A round cover hides the foot of a robot's lamp tower and keeps most wiping water off it. Heights are from the deck.

- It rests on a round plate, 264 mm across, whose top is at 58 mm, and reaches down to the deck.
- The plate has M3 threads in pairs: on a 220 mm circle stand eight lamp cups, and each has one thread 18 mm to either side, square to the radius.
- The cups are 24 mm across and are dropped in from above after the cover is on.
- An 85 mm column stands in the middle. The cover is lowered over it before the head is fitted.
- The deck has a 196 mm opening, and four screw heads at 120 mm radius, which should not show.
- White, no sharp edges, constant UV-C light. 50 a year, with only a simple tool affordable.

A round pan without a seam is a job for spinning: the former is one turned block, which 50 pieces a year can bear. The sheet is 2 mm 5052, which spins well, and the coat is white powder.

The pan is used upside down. Its floor lies on the plate at 58 mm, so it is 60 mm high over all and its rim meets the deck. It is 300 mm across, which covers the opening and the screw heads.

A 12 mm chamfer, with its corners rounded to 4 mm inside, takes the place of a sharp edge. The flat inside it still reaches a radius of about 135 mm, so the 132 mm plate doesn't foul the curve.

The holes are drilled in a jig after spinning, as the sheet moves while it is formed: 86 mm for the column, eight of 24.5 mm for the cups and sixteen of 3.4 mm for the screws.

The part in FreeCAD (millimetres):

```python
"""Collar."""

import math

import FreeCAD as App
import Part
from FreeCAD import Vector

SIDES = (1, -1)
CLEAR = {3: 3.4, 4: 4.5, 5: 5.5, 6: 6.6, 8: 9}  # ISO 273 clearance holes
SKIN = 2
DRUM_R = 150
COLLAR_H, COLLAR_CHAMFER, SPIN_R = 60, 12, 4
COLUMN_D = 85
COLUMN_PLAY = 1
LAMPS = 8
LAMP_CIRCLE = 110
CUP_D = 24
CUP_SCREWS = 36


def pos(x=0, y=0):
    return App.Placement(Vector(x, y, 0), App.Rotation())


def ring(radius, count):
    return [App.Placement(Vector(), App.Rotation(Vector(0, 0, 1), 360 * k / count)) * pos(radius) for k in range(count)]


def drill(piece, places, d, depth):
    """Holes into the piece, down the z of each place."""
    hole = Part.makeCylinder(d / 2, depth, Vector(0, 0, -depth))
    return piece.cut([hole.transformed(at.toMatrix()) for at in places])


LAMP_AT = ring(LAMP_CIRCLE, LAMPS)
CUP_SCREW_AT = [at * pos(0, s * CUP_SCREWS / 2) for at in LAMP_AT for s in SIDES]


def pan(height, bevel, inset=0):
    """Half the section of a spun pan that opens upward, with the inside of its floor on z = 0."""
    slope = math.tan(math.radians(22.5))
    floor, wall, corner = inset - SKIN, DRUM_R - inset, bevel - inset * (1 - slope)
    r = SPIN_R + SKIN - inset

    def bend(x, z, angles):
        return [Vector(x + r * math.cos(math.radians(a)), 0, z + r * math.sin(math.radians(a))) for a in angles]

    low = bend(wall - corner - r * slope, floor + r, (-90, -67.5, -45))
    high = bend(wall - r, floor + corner + r * slope, (-45, -22.5, 0))
    top = Vector(wall, 0, height - SKIN)
    axis_top, axis_floor = Vector(0, 0, height - SKIN), Vector(0, 0, floor)
    half = [
        Part.LineSegment(axis_floor, low[0]),
        Part.Arc(*low),
        Part.LineSegment(low[2], high[0]),
        Part.Arc(*high),
        Part.LineSegment(high[2], top),
        Part.LineSegment(top, axis_top),
        Part.LineSegment(axis_top, axis_floor),
    ]
    return Part.Face(Part.Wire([g.toShape() for g in half]))


def make_collar():
    outside = pan(COLLAR_H, COLLAR_CHAMFER).revolve(Vector(0, 0, 0), Vector(0, 0, 1), 360)
    inside = pan(COLLAR_H, COLLAR_CHAMFER, SKIN).revolve(Vector(0, 0, 0), Vector(0, 0, 1), 360)
    collar = outside.cut(inside)
    collar = drill(collar, [pos()], COLUMN_D + COLUMN_PLAY, SKIN)
    collar = drill(collar, LAMP_AT, CUP_D + 0.5, SKIN)
    collar = drill(collar, CUP_SCREW_AT, CLEAR[3], SKIN)
    return collar


result = make_collar()
Part.show(result)
```
